- A street sweeper's tail door has a 4 mm plastic skin on two steel ribs. This part ties the ribs together and backs the skin; three are used at different heights.
- Datum: the door's centre line. The ribs' inner faces stand 405.8 mm to each side; the ribs are 6 mm thick and 28 mm deep behind the skin.
- The skin has 6.6 mm holes for M6 screws at the centre and 330 mm to each side. Screws go in from outside, and nobody can hold a nut behind.
- Nothing may stand deeper than the ribs.
- An actuator drives each rib. If one stops, the other's push, up to 138 N·m about the hinge, must cross to it.
- Outdoors, wet and dusty.
- Yearly need: 300.

The part must resist twist between the ribs and give flat seats for screws, which points to a closed section. I take 25 × 25 × 2.5 mm square tube in S235, sawn to 811.6 mm so that it fits between the ribs, and weld it to them. At 25 mm it stays inside their 28 mm depth.

Even if one bar took all 138 N·m as twist, the shear stress would be 138,000 / (2 × 22.5² × 2.5) = 55 MPa. Stiffness and seating decide the section, not strength.

The outer wall has three 9 mm holes for M6 blind rivet nuts, at the centre and at 330 mm to each side. They can be set from outside, and the 2.5 mm wall gives their knurls a grip. The opposite wall stays whole. All three bars are the same, so the saw keeps one stop.

The part in build123d (millimetres):

```python
"""Door bar. The origin is the middle of the tube; y runs along it, and +z points out through the door's skin."""

from math import acos, sin, tan
from build123d import *

TAIL_SCREWS_Y = (-330, 0, 330)
RAIL_IN = 415
HOOP = 25
RIVET_NUT = {5: 7, 6: 9}
SHIM = 2  # a pack of shim rings at each end of a weldment takes up what welding leaves of its width
GATE_Y = RAIL_IN - SHIM - 7.2


def path(points, closed=False):
    """Straights through (x, y) or (x, y, corner radius)."""
    spots, runs = [Vector(p[0], p[1]) for p in points], []
    for k, p in enumerate(spots):
        r = points[k][2] if len(points[k]) > 2 else 0
        if r:
            a, b = (spots[k - 1] - p).normalized(), (spots[(k + 1) % len(spots)] - p).normalized()
            half = acos(a.dot(b)) / 2
            runs.append([p + a * (r / tan(half)), p + (a + b).normalized() * (r / sin(half) - r), p + b * (r / tan(half))])
        else:
            runs.append([p])
    edges = []
    for k, run in enumerate(runs):
        if len(run) == 3:
            edges.append(Edge.make_three_point_arc(*run))
        ahead = runs[(k + 1) % len(runs)][0]
        if (closed or k < len(runs) - 1) and (ahead - run[-1]).length > 1e-6:
            edges.append(Edge.make_line(run[-1], ahead))
    return Wire(edges)


def side(y=0):
    """A plane across the bar at y: sketch x, y are the part's x, z, and it extrudes toward -y."""
    return Plane.XZ.offset(-y)


def rounds(axis, d, start, end, places=((0, 0),), mode=Mode.ADD):
    """Cylinders along an axis; places are the other two coordinates, in the order x, y, z."""
    plane = {"x": Plane.YZ.offset(min(start, end)), "y": side(max(start, end)), "z": Plane.XY.offset(min(start, end))}[axis]
    extrude(Sketch([plane * Pos(*p) * Face(Wire.make_circle(d / 2)) for p in places]), abs(end - start), mode=mode)


def holes(axis, d, start, end, places=((0, 0),)):
    rounds(axis, d, start, end, places, Mode.SUBTRACT)


def oblong(x, y, w, h, r):
    return [(x + i * w / 2, y + j * h / 2, r) for i, j in ((-1, -1), (1, -1), (1, 1), (-1, 1))]


def grid(xs, ys):
    return [(x, y) for x in xs for y in ys]


def box_tube(axis, a, b, wall, start, end):
    """Stock box tube about an axis; a and b lie along the other two, in the order x, y, z."""
    plane = {"x": Plane.YZ.offset(start), "y": side(end), "z": Plane.XY.offset(start)}[axis]
    outer, inner = (path(oblong(0, 0, a - 2 * w, b - 2 * w, 1.5 * wall - w), closed=True) for w in (0, wall))
    extrude(plane * Face(outer, [inner]), end - start)


with BuildPart() as p:
    box_tube("y", HOOP, HOOP, 2.5, -GATE_Y, GATE_Y)
    holes("z", RIVET_NUT[6], 0, HOOP, grid([0], TAIL_SCREWS_Y))

result = p.part
```
